A 118 mm toy robot with a big head stands on two boots, each made of an inner and an outer half. Design the right boot's outer half. The boots should keep the figure's weight low.

From the sole under the knee (x to the heel, z up, y outward from the seam):
- Knee: two plastic liners form an 8.6 mm ball at z 24.3, flat 2 mm below its centre and 1.7 mm above it, with a 2 mm peg at z 23.6 reaching y 5.1. The thigh, 3.4 mm thick, tilts 30 degrees. A 3 × 1.5 mm rubber ring lies below, at z 21.3.
- A 67 N pull acts up the thigh.
- Toe cap: its back leans 17 degrees toward the toe from x −11.6 at the sole. Its tongue, z 1.1 to 4.4, is 9 mm wide through the front wall, which ends at x −10.5, and 11.8 mm behind it.
- Screws, 1.7 × 10 mm, come from the inner half at (2.9, 18.6) and (5.6, 4.5), and reach y 4.3.
- The inner half has locating holes at (5.6, 4.5), 3.7 mm and 1.2 mm deep, and (5.1, 21.3), 1.5 mm and 1.7 mm deep.

100,000 a year.

Weight low down is wanted here, and zinc is about six times as dense as ABS. It also casts thin and fine, so the half is a hot-chamber die casting with 0.8 mm walls, tumbled and painted.

The half draws square to the seam, and so does the groove round the shin pad. With round outer corners and an end wall at y 4, which face the seam, about 0.15 mm of metal would stand in the die's way, and zinc can't be stripped over that. So the groove's upper and lower edges run straight out along the draw, and its floor does the same from the pad's edge at y 3.3 and meets the skin near y 3.6. The inner half's designer is asked to run the groove out in the same way, as the pad spans both halves. The half's pocket follows the liners with 0.05 mm of clearance and narrows toward their top, so the pull up the thigh bears on metal. The flat floor stops the liners turning, and a flared mouth lets the thigh tilt. Below is the room for the rubber ring, with a ramp that squeezes it as the halves close.

The lower screw boss stands 1.2 mm out of the seam as a spigot, and a 1.4 mm dowel beside the knee lines up the socket. Both screws end in blind holes, so the visible side has no heads.

A notch through the front wall takes the toe cap's tongue, whose wider end is trapped behind the wall. Outside, it has a round cheek 10.4 mm across, half a shin pad and two slots.

The part in build123d (millimetres):

```python
"""Boot outer right."""

import math
from functools import cache
from build123d import *

DRAFT = 1
SNUG = 0.05  # a side, at dowels, spigots and liners
LEAD_IN = 0.35  # at dowels, and where a seam closes over a rubber ring
SPIGOT, SPIGOT_RADIUS = 1.2, 1.8  # how far a zinc screw boss enters its mate
DOWEL = (0.7, 1.4)  # radius, length
LONG_SCREW = (1.7, 10)  # boots
PILOT = 0.4
ZINC_PILOT = 0.45
CORD = 1.5  # of all O-rings
SMALL_RING = 3
FIRM_SQUEEZE = 0.4
HEAD = (  # z, half width, depth in front, depth behind, fullness, snout
    (-15.3, 4, 3.5, 3.5, 2, 0), (-15.1, 11, 9.5, 9.5, 2.2, 0), (-14.2, 17, 15.2, 15, 2.4, 0.3), (-11.6, 21.6, 19.4, 18.8, 2.4, 1.1),
    (-7, 24.4, 21.5, 20.8, 2.45, 1.7), (0, 25.8, 22, 21.5, 2.5, 0.8), (6, 25.8, 21.7, 21.3, 2.5, 0.1), (12, 24.3, 20.2, 20, 2.5, 0),
    (18, 21.2, 17.2, 17.4, 2.45, 0), (23, 16.6, 13.2, 13.6, 2.35, 0), (27, 9.8, 7.6, 8, 2.15, 0), (28.6, 2.5, 2, 2, 2, 0))
SNOUT_WIDTH = 7.5
ZINC_WALL = 0.8
THIGH_BALL = 3.3
KNEE_Z = 24.3
LINER = 4.3
LINER_FOOT = -2
LINER_PEG = 1
LINER_PEG_Z = -0.7
LINER_PEG_END = 5.1
LINER_RISE = 0.12  # the knee's O-ring lifts the liners so far in their seat, and its pocket lies as much higher
BOOT = (  # z, toe, heel, half width, fullness at the toe, at the heel
    (-2, -15.2, 15.4, 10.1, 2.1, 3.5), (1.8, -15.8, 15.8, 10.2, 2.1, 3.5), (4.4, -15.1, 15.6, 10.1, 2.1, 3.5), (7, -13.4, 15.1, 9.8, 2.2, 3.5), (11.2, -11.2, 14, 9.2, 2.35, 3.3),
    (16.2, -9.7, 11.8, 8.3, 2.45, 3), (22.2, -7.9, 8.8, 7, 2.4, 2.8), (26.2, -5.9, 6.8, 5.8, 2.3, 2.7), (29, -4, 5, 4.8, 2.2, 2.6))
TOE_AT, TOE_LEAN, TOE_WALL = -11.6, 17, -10.5
BOOT_TRIM = ((TOE_AT, 0), (18, 0), (18, 9), (12.2, 11), [(10.2, 16.8), (6.5, 17.4), (2.6, 18.9), (-1.5, 22), (-3.5, 24.6), (-4.8, 26.2)], (-9, 26.8),
             (TOE_AT - 14 * math.tan(math.radians(TOE_LEAN)), 14))
CHEEK_AT, CHEEK_RADIUS, CHEEK_FACE = (1.6, 21.6), 5.2, 6.5
INSTEP = ((-20, -1), [(-6, -1), (-7.4, 4.6), (-9, 8.4), (-10.6, 10.8)], (-20, 11.4))
SHIN_PAD, SHIN_FRAME = (6.6, 5.8, 18.6), 0.7  # width, height, z; the groove round it
BOOT_SLOTS = (((-4.2, 16.1), (-1, 13.5)), ((-7.3, 12.8), (-4.2, 10.1)))
HEEL_LINE = ((5.4, -7.9, 16.6), (6.2, -9, 12), (5.9, -9.8, 6.4))
BOOT_SCREWS = ((2.9, 18.6), (5.6, 4.5))
BOOT_PIN = (5.1, 21.3)
TONGUE_Z = (1.1, 4.4)
TONGUE_NECK = 4.5


def sides(rows, column):
    return tuple((z, -w, w, (a, b)[column], n, n, snout * (1 - column)) for z, w, a, b, n, snout in rows)


def plain(rows):
    return tuple((*r[:5], r[-1], 0) for r in rows)


FACE_FORM = sides(HEAD, 0)
BOOT_FORM = plain(BOOT)


def slope(degrees):
    return math.tan(math.radians(degrees))


@cache
def guide(form):
    """The row at any fraction of the way along smooth curves through the rows of a form."""
    steps = [math.hypot(b[0] - a[0], max(abs(v - u) for u, v in zip(a[1:3], b[1:3]))) for a, b in zip(form, form[1:])]
    stations = [sum(steps[:k]) / sum(steps) for k in range(len(form))]
    curves = [Edge.make_spline([Vector(r[0], r[i], r[i + 1]) for r in form], parameters=stations) for i in (1, 3, 5)]
    curves = [c.geom_adaptor() for c in curves]
    return lambda t: (curves[0].Value(t).X(), *(v for c in curves for v in c.Value(t).Coord()[1:]))


def form_point(form, t, angle):
    z, x0, x1, depth, full0, full1, snout = guide(form)(t)
    c, s = math.cos(angle), math.sin(angle)
    full = full1 if c > 0 else full0
    r = (abs(c) ** full + abs(s) ** full) ** (-1 / full)
    x = (x0 + x1) / 2 + (x1 - x0) / 2 * r * c
    return Vector(x, -(depth + snout * math.exp(-(x / SNOUT_WIDTH) ** 2)) * r * s, z)


def rings(form, inset, angles, count=16):
    """The sections of a form as rings of points, set in by inset; the first and the last are flat."""
    for k in range(count):
        t, ring = k / (count - 1), []
        for a in angles:
            along = form_point(form, min(t + 0.01, 1), a) - form_point(form, max(t - 0.01, 0), a)
            around = form_point(form, t, a + 0.05) - form_point(form, t, a - 0.05)
            ring.append(form_point(form, t, a) - along.cross(around).normalized() * inset)
        yield [Vector(p.X, p.Y, sum(q.Z for q in ring) / len(ring)) for p in ring] if k in (0, count - 1) else ring


@cache
def skin(form, inset=0):
    """The half body on the -Y side of its seam, leaning in from the seam for draft."""
    steps = 18 if form == FACE_FORM else 12
    middle = (form[0][0] + form[-1][0]) / 2
    lean = slope(1.5 * DRAFT) / (middle - form[0][0])
    wires = []
    for ring in rings(form, inset, [math.pi * k / steps for k in range(-1, steps + 2)]):
        ring = [Vector(p.X * (1 + lean * p.Y), p.Y, p.Z + (p.Z - middle) * lean * p.Y) for p in ring]
        wires.append(Wire([Edge.make_spline(ring, parameters=list(range(len(ring)))), Edge.make_line(ring[-1], ring[0])]))
    return Solid.make_loft(wires).cut(box(-60, 60, 0, 30, -60, 60)).solid()


def curved_face(form):
    return max((f for f in skin(form).faces() if f.geom_type != GeomType.PLANE), key=lambda f: f.area)


def panel_line(form, points, width=1.2, depth=0.3):
    """The cutter of a round-bottomed line that follows a skin."""
    face, radius = curved_face(form), (width**2 / 4 + depth**2) / (2 * depth)
    rough = Edge.make_spline([Vector(p) for p in points])
    spots = [face.closest_points(rough @ (k / (2 * len(points))))[0] for k in range(2 * len(points) + 1)]
    path = Edge.make_spline([p + face.normal_at(p) * (radius - depth) for p in spots])
    return Solid.sweep(Face(Wire.make_circle(radius, Plane(path @ 0, z_dir=path % 0))), Wire([path]))


def profile(outline, plane=Plane.XY):
    runs = [item if isinstance(item, list) else [item] for item in outline]
    with BuildSketch(plane) as sketch:
        with BuildLine():
            for run, following in zip(runs, runs[1:] + runs[:1]):
                if len(run) > 1:
                    Spline(*run, periodic=len(runs) == 1)
                if len(runs) > 1:
                    Line(run[-1], following[0])
        make_face()
    return sketch.sketch


def grown(outline, by):
    points = [Vector(p) for item in outline for p in (item if isinstance(item, list) else [item])]
    turn = math.copysign(1, sum(a.cross(b).Z for a, b in zip(points, points[1:] + points[:1])))
    moved = []
    for before, p, after in zip(points[-1:] + points, points, points[1:] + points[:1]):
        u, v = ((b - a).normalized().cross(Vector(0, 0, turn)) for a, b in ((before, p), (p, after)))
        q = p + (u + v) * (by / (1 + u.dot(v)))
        moved.append((q.X, q.Y))
    return tuple([moved.pop(0) for _ in item] if isinstance(item, list) else moved.pop(0) for item in outline)


def rectangle(x0, x1, z0, z1):
    return (x0, z0), (x1, z0), (x1, z1), (x0, z1)


def box(x0, x1, y0, y1, z0, z1):
    return Solid.make_box(x1 - x0, y1 - y0, z1 - z0, Plane((x0, y0, z0)))


def prism(outline, y0, y1, growth=0, draft=0):
    """An outline (x, z) drawn along Y; it widens from y0 to y1 by the draft."""
    first = profile(grown(outline, growth), Plane.XZ.offset(-y0))
    with BuildPart() as feature:
        if draft:
            loft([first, profile(grown(outline, growth + abs(y1 - y0) * slope(draft)), Plane.XZ.offset(-y1))], ruled=True)
        else:
            extrude(first, amount=abs(y1 - y0), dir=(0, y1 - y0, 0))
    return feature.solid()


def post(x, z, y0, y1, radius, draft=0):
    """A round boss or hole along Y; it widens from y0 to y1 by the draft."""
    plane, length = Plane((x, y0, z), x_dir=(1, 0, 0), z_dir=(0, y1 - y0, 0)), abs(y1 - y0)
    return Solid.make_cone(radius, radius + length * slope(draft), length, plane) if draft else Solid.make_cylinder(radius, length, plane)


def turned(outline, plane=Plane.XY):
    """An outline (radius, height) turned about the plane's normal."""
    with BuildPart() as feature:
        revolve(profile(outline, Plane.XZ))
    return feature.solid().moved(plane.location)


def ball(x, y, z, radius):
    return Solid.make_sphere(radius, Plane((x, y, z), x_dir=(0, 1, 0), z_dir=(0, 0, 1)))


def slot(a, b, width, y0, y1, sag=0):
    """A round-ended slot from a to b (x, z), drawn along Y; its middle hangs by sag."""
    start, end = Vector(a[0], y0, a[1]), Vector(b[0], y0, b[1])
    path = Edge.make_three_point_arc(start, (start + end) / 2 - Vector(0, 0, sag), end) if sag else Edge.make_line(start, end)
    side = [(path % t).cross(Vector(0, width / 2, 0)) for t in (0, 0.5, 1)]
    left, right = ([path @ t + s * way for t, s in zip((0, 0.5, 1), side)] for way in (1, -1))
    edges = [Edge.make_three_point_arc(*run) if sag else Edge.make_line(run[0], run[2]) for run in (left, right)]
    edges += [Edge.make_three_point_arc(left[k], path @ t + path % t * (t - 0.5) * width, right[k]) for k, t in ((0, 0), (2, 1))]
    return Solid.extrude(Face(Wire(edges)), (0, y1 - y0, 0))


def pilot_hole(x, z, y, depth, screw, pilot=PILOT):
    """The hole that a screw forms its thread in, from y toward -Y, with a lead-in."""
    r = pilot * screw[0]
    return turned(((0, -0.5), (r + 0.3, -0.5), (r + 0.3, 0), (r, 0.3), (r - depth * slope(DRAFT / 2), depth), (0, depth)), Plane((x, y, z), z_dir=(0, -1, 0)))


def lead_in(outline):
    """The ramp at the seam that squeezes a rubber ring into its room, an outline (x, z)."""
    return prism(outline, 0, -1.4, LEAD_IN, -30)


def dowel(x, z, radius, length, root=-0.5):
    """A pin or spigot that stands out of the seam, chamfered at its end."""
    outline = (0, root), (radius + (length - root) * slope(DRAFT * 0.6), root), (radius, length - LEAD_IN), (radius - LEAD_IN / 2, length), (0, length)
    return turned(outline, Plane((x, 0, z), z_dir=(0, 1, 0)))


def dowel_hole(x, z, y, radius, depth):
    """The hole for a pin or spigot, from y toward -Y."""
    r = radius + SNUG
    mouth = r + depth * slope(DRAFT)
    return turned(((0, -0.5), (mouth + LEAD_IN / 2, -0.5), (mouth + LEAD_IN / 2, 0), (mouth, LEAD_IN), (r, depth), (0, depth)), Plane((x, y, z), z_dir=(0, -1, 0)))


def ring_on_ball(radius, squeeze):
    """A small O-ring that presses on a ball: how far its middle lies from the ball's, and the radius and the floor of its pocket."""
    mean, reach = (SMALL_RING + CORD) / 2, radius + (CORD - squeeze) / 2
    height = math.sqrt(reach**2 - mean**2)
    return height, mean + (CORD - squeeze * mean / reach) / 2, height + (CORD - squeeze * height / reach) / 2


def hollow(room, *kept):
    """The room inside a shell, less the bosses and ribs that stand in it."""
    for feature in kept:
        room = room.cut(feature)
    return room


UPRIGHT = Plane((0, 0, 0), x_dir=(0, 1, 0), z_dir=(0, 0, 1))
LEG_RING, LEG_POCKET, LEG_FLOOR = ring_on_ball(THIGH_BALL, FIRM_SQUEEZE)


def ring_pocket(way):
    """The room for the O-ring above (1) or below (-1) a thigh's ball, about the ball's centre."""
    pocket = turned(((0, 0), (LEG_POCKET, 0), (LEG_POCKET, way * (LEG_FLOOR - 0.02)), (0, way * (LEG_FLOOR + 0.04))), UPRIGHT)
    return pocket.fuse(lead_in(rectangle(-LEG_POCKET, LEG_POCKET, *sorted((way * (LEG_RING - CORD / 2), way * LEG_FLOOR)))))


def knee_pocket():
    mouth = turned(((0, 0.6), (3.2, 0.6), (3.4, 2), (5, 5), (0, 5)), UPRIGHT)
    seat = ball(0, 0, 0, LINER + SNUG) & prism(rectangle(-6, 6, LINER_FOOT - SNUG, 6), 1, -6, draft=-DRAFT)
    peg = dowel_hole(0, LINER_PEG_Z, 0.2 - LINER, LINER_PEG, LINER_PEG_END - LINER + 0.3)
    return seat.fuse(peg, mouth, ring_pocket(-1).moved(Pos(Z=LINER_RISE))).moved(Pos(Z=KNEE_Z))


def tongue_notch():
    return prism(rectangle(TOE_AT - 3, TOE_WALL + 0.5, *TONGUE_Z), -TONGUE_NECK - SNUG, 1, SNUG, DRAFT * 0.6)


def boot_slots():
    return [slot(a, b, 1.8, -3.5, -12) for a, b in BOOT_SLOTS]


def boot_trim(inset):
    return prism(BOOT_TRIM, 0, -12, -inset, -DRAFT * 0.8)


def boot_cheek(inset=0):
    r, face = CHEEK_RADIUS - inset, CHEEK_FACE - inset
    return turned(((0, 0), (r, 0), [(r - 0.1, face - 2.4), (r - 0.5, face - 1.1), (r - 1.8, face - 0.3), (0, face)]), Plane((CHEEK_AT[0], 0, CHEEK_AT[1]), x_dir=(0, 0, -1), z_dir=(0, -1, 0)))


def shin_patch():
    width, height, z = SHIN_PAD
    with BuildSketch(Plane.YZ.offset(-5), mode=Mode.PRIVATE) as patch:
        with Locations((0, z)):
            RectangleRounded(width, height, 1.2)
    return Solid.extrude(patch.sketch.face(), (-8, 0, 0))


def shin_groove():
    """The cutter of the groove round the shin pad. From just under the pad's edge its floor runs straight out along the draw, to let the die go."""
    width, height, z = SHIN_PAD
    half = height / 2 + SHIN_FRAME
    groove = box(-13, -5, 0.05 - width / 2, 1, z - half, z + half).cut(skin(BOOT_FORM, 0.15)).solid()
    return groove.fuse(Solid.extrude(groove.faces().sort_by(Axis.Y)[0], (0, -2, 0)))


def boot_half(*bosses):
    cup = LEG_POCKET + ZINC_WALL
    kept = [*bosses, post(0, KNEE_Z, 1, -12, LINER + 0.7, DRAFT), prism(rectangle(-cup, cup, KNEE_Z - LEG_FLOOR - ZINC_WALL, KNEE_Z), 1, -12, draft=DRAFT),
            prism(rectangle(-20, TOE_WALL, -3, TONGUE_Z[1] + ZINC_WALL), 1, -12, draft=DRAFT)]
    with BuildPart() as half:
        add(skin(BOOT_FORM))
        add(prism(INSTEP, 1, -12, draft=-2 * DRAFT) & skin(BOOT_FORM, -0.4))
        add(shin_groove(), mode=Mode.SUBTRACT)
        add((shin_patch() & skin(BOOT_FORM, -0.2)))
        add(boot_trim(0), mode=Mode.INTERSECT)
        add(boot_cheek())
        add(hollow(skin(BOOT_FORM, ZINC_WALL) & boot_trim(ZINC_WALL), *kept), mode=Mode.SUBTRACT)
        add([knee_pocket(), tongue_notch(), *boot_slots()], mode=Mode.SUBTRACT)
        add(panel_line(BOOT_FORM, HEEL_LINE, 0.7, 0.2), mode=Mode.SUBTRACT)
        x, z = BOOT_SCREWS[1]
        add(panel_line(BOOT_FORM, ((x - 0.3, -10, z - 2), (x - 0.5, -10, z - 3), (x - 0.8, -10, z - 4)), 0.7, 0.2), mode=Mode.SUBTRACT)
    return half.part


@cache
def make_boot_outer_left():
    upper, (x, z) = BOOT_SCREWS
    boss = dowel(x, z, SPIGOT_RADIUS, SPIGOT, -12)
    with BuildPart() as half:
        add(boot_half(post(*upper, 1, -12, SPIGOT_RADIUS, DRAFT), boss))
        add([boss & box(-20, 20, 0, 9, 0, 20), dowel(*BOOT_PIN, *DOWEL)])
        add(post(x, z, -6, -12, 1.75).cut(post(x, z, -5, -13, 1.3), skin(BOOT_FORM, 0.25)), mode=Mode.SUBTRACT)
        add([pilot_hole(*place, y, 5.1 + y, LONG_SCREW, ZINC_PILOT) for place, y in zip(BOOT_SCREWS, (0, SPIGOT))], mode=Mode.SUBTRACT)
    return half.part


piece = make_boot_outer_left()
plane = Plane.XZ

with BuildPart() as twin:
    add(piece)
    mirror(about=plane, mode=Mode.REPLACE)

result = twin.part
```
